Forty million a year are needed of the contact that joins one wire of an RJ45 plug to a jack spring rubbing along its top, for 1.5 A, 750 matings and at most 2 US cents. Taking the middle of the finished contact surface as datum, the wire's 0.40 to 0.51 mm core lies in a 1.12 mm channel centred 3.32 down, and a plastic slot, 0.41 wide at its foot and 2.10 long, leads to it from the floor of a groove 0.50 down; the groove is 0.56 wide and level for 2.0 each way, and the slots are centred alternately 0.65 ahead and 0.65 behind, at 1.016 mm pitch. Before use the contact waits 1.15 mm higher, clear of the channel, until a punch drives it home through the insulation, after which it must never rise.

Phosphor bronze strip, 0.35 mm thick, is stiff enough to pierce insulation and leaves 0.06 play at the slot's foot. The blade is stamped on a carrier.

The shank stands 0.65 mm off the middle of a 3.5 mm bar, so one part, turned round, fits both slot positions. The bar is 0.5 high and lands on the groove floor, which sets the finished height.

Overall height is 3.73 mm. Raised, the points clear the channel by 0.18. Driven home, they end about 0.15 below the thickest core. The three points are coined thin on alternate faces, so that they pass on both sides of the core.

Barbs make the shank 2.4 mm long in a 2.10 slot. They slope below and are flat on top, so the blade goes down but not up.

Gold all over would take about 0.5 mg, or 5 cents at 100 dollars a gram. Only the contact edge is gilded, over nickel.

CAD program (CadQuery, mm):

```python
"""Contact blade."""

import cadquery as cq

blade_l = 3.5
blade_t = 0.35
blade_r = 0.4
bar_h, shank_l, blade_h = 0.5, 2.0, 3.8
shank_x = 0.65  # shanks stand front and rear by turns, for low crosstalk and for full walls between their slots
prongs, prong_l, point_r, crotch_r = 3, 0.75, 0.05, 0.1
bevel_l, bevel_land = 0.6, 0.05  # coined points, which pass on both sides of the conductor's core
barb = 0.2
barb_z = -2.3
barb_h = 0.5
prong_pitch = shank_l / prongs
crotch_y = prong_l - blade_h


def both_sides(half):
    """An outline that is symmetric about its second axis, from one half."""
    return half + [(-u, v) for u, v in reversed(half) if u]


def blade_outline():
    """Corners (x, y) below the middle of the contact edge: the bar, and off its middle the barbed shank and prongs."""
    side = shank_l / 2
    teeth = [(side - i * prong_pitch / 2, -blade_h if i % 2 else crotch_y) for i in range(1, prongs + 1)]
    shank = both_sides([(side, -bar_h), (side, barb_z), (side + barb, barb_z), (side, barb_z - barb_h),
                        (side, crotch_y), *teeth])
    bar = both_sides([(blade_l / 2, 0), (blade_l / 2, -bar_h)])
    return [*bar[:2], *[(shank_x + x, y) for x, y in shank], *bar[2:]]


def make_bevel(i):
    """What is coined off the point of prong i; neighbours are bevelled on opposite faces."""
    section = [(-blade_h, bevel_land - blade_t / 2), (-blade_h, blade_t / 2), (bevel_l - blade_h, blade_t / 2)]
    return (
        cq.Workplane("YZ", origin=(shank_x + (i - (prongs - 1) / 2) * prong_pitch, 0, 0))
        .polyline([(y, (-1) ** i * z) for y, z in section])
        .close()
        .extrude(prong_pitch / 2, both=True)
    )


# the crotches between the prongs, without the shank's outer corners at the same height
crotches = cq.selectors.BoxSelector(
    (shank_x - shank_l / 2 + prong_pitch / 2, crotch_y - 0.1, -blade_t),
    (shank_x + shank_l / 2 - prong_pitch / 2, crotch_y + 0.1, blade_t),
)

blade = (
    cq.Workplane("XY")
    .polyline(blade_outline())
    .close()
    .extrude(blade_t / 2, both=True)
    .edges("|Z").edges(crotches).fillet(crotch_r)
    .edges("|Z").edges("<Y").fillet(point_r)
    .edges("|Z").edges(">Y").fillet(blade_r)
)
for i in range(prongs):
    blade = blade.cut(make_bevel(i))

result = blade
```
